Under a robot's vacuum gripper hangs a thin aluminium frame, 248 wide in x, that carries two banks of suction cups. The banks' centres lie at x = ±63. The frame is held only near its middle, by four M5 screws on 60 (x) by 44 (y), so it would sag and shake at both sides. Add a stiffener between the frame and the bracket above it. The same four screws clamp it.

Each bank, with its half of a carton, weighs at most 10 kg. Count double for acceleration, so 196 N. Two M4 screws reach 1 mm below the bracket at y = ±18, x = 0, and must not touch your part. Everything counts against the robot's payload. Dry indoor use; 300 pieces a year.

A flat bar across both banks, clamped between frame and bracket, is a light and simple stiffener, provided that it is also screwed to the frame at both sides. It is laser cut from 6061-T6.

Each bank pulls 33 outside the screws. If the bar carried it all alone, it would see 196 x 33 / (51 x 5² / 6) = 30 MPa at the screw holes, far below what the alloy bears. So 5 mm is ample, and 62 wide leaves 9 from the screws' centres to the edge.

Clamped only in the middle, though, the bar would carry none of this. It lies on top of the frame, so the banks would bend the frame down and away from it, and the frame would bear the 196 N a side alone. So four M4 x 10 button head screws from above also hold the frame to the bar, at x = ±110, y = ±20, near the bar's ends and well outside the banks' centres. The bar has holes of 4.5 for them, and the frame's designer is asked for four M4 threads under these, through the frame's 5 mm. A 0.8 washer under each head keeps the screw's end 0.8 short of the frame's underside, where the banks lie.

Six holes of 5.5 lie in the middle: four for the clamping screws, and two that give the M4 ends room, so that the bar lies flat against the bracket.

The bar is 248 long with R20 corners, flush with the frame, and weighs about 200 g.

What lay past the frame would stiffen nothing. At 370 long, the bar would reach 61 past it on each side, take another 102 g from the payload, and could strike a hand or a carton as the arm swings.

The part in build123d (millimetres):

```python
"""Cross bar."""

from collections import defaultdict
from dataclasses import dataclass
from build123d import *

PLATE_T = 5
BRACKET_SCREWS = (60, 44)
BAR_L, BAR_W = 248, 62  # as long as the frame is wide
BAR_SCREWS = (220, 40)  # they hold the frame's sides to the bar
EJECTOR_SCREWS = (-18, 18)
CLEAR = {2.5: 2.9, 3: 3.4, 4: 4.5, 5: 5.5, 6: 6.6, 8: 9, 10: 11, 12: 13.5, 16: 17}
Z = Vector(0, 0, 1)
ON_BASE = (Align.CENTER, Align.CENTER, Align.MIN)


@dataclass(frozen=True)
class Bore:
    """A drilled hole. m: tapped so, `thread` deep. sink: countersunk to that diameter."""

    at: Vector
    along: Vector
    d: float
    depth: float
    m: float = 0
    thread: float = 0
    sink: float = 0
    reamed: bool = False
    flat: bool = False
    pitch: float = 0  # if it isn't the coarse one


def plain(points, along, d, depth, **more):
    return [Bore(Vector(p), along, d, depth, **more) for p in points]


def corners(w, h, z=0, about=(0, 0)):
    return [Vector(about[0] + i * w / 2, about[1] + j * h / 2, z) for i in (-1, 1) for j in (-1, 1)]


def drill(holes):
    """Cuts the holes in the part that is being built."""
    kinds = defaultdict(list)
    for h in holes:
        kinds[h.d, h.depth, h.m, h.thread, h.sink].append(Plane(h.at, z_dir=h.along))
    for (d, depth, m, thread, sink), planes in kinds.items():
        with Locations(*planes):
            Cylinder(d / 2, depth, align=ON_BASE, mode=Mode.SUBTRACT)
            if m:
                Cylinder(m / 2, thread, align=ON_BASE, mode=Mode.SUBTRACT)
            if sink:
                Cone(sink / 2, d / 2, (sink - d) / 2, align=ON_BASE, mode=Mode.SUBTRACT)


FRAME_SCREWS = corners(*BRACKET_SCREWS)
EJECTOR_POINTS = [Vector(0, y, 0) for y in EJECTOR_SCREWS]

with BuildPart() as bar:
    with BuildSketch():
        RectangleRounded(BAR_L, BAR_W, 20)
    extrude(amount=PLATE_T)
    drill(plain(FRAME_SCREWS + EJECTOR_POINTS, Z, CLEAR[5], PLATE_T) + plain(corners(*BAR_SCREWS), Z, CLEAR[4], PLATE_T))

result = bar.part
```
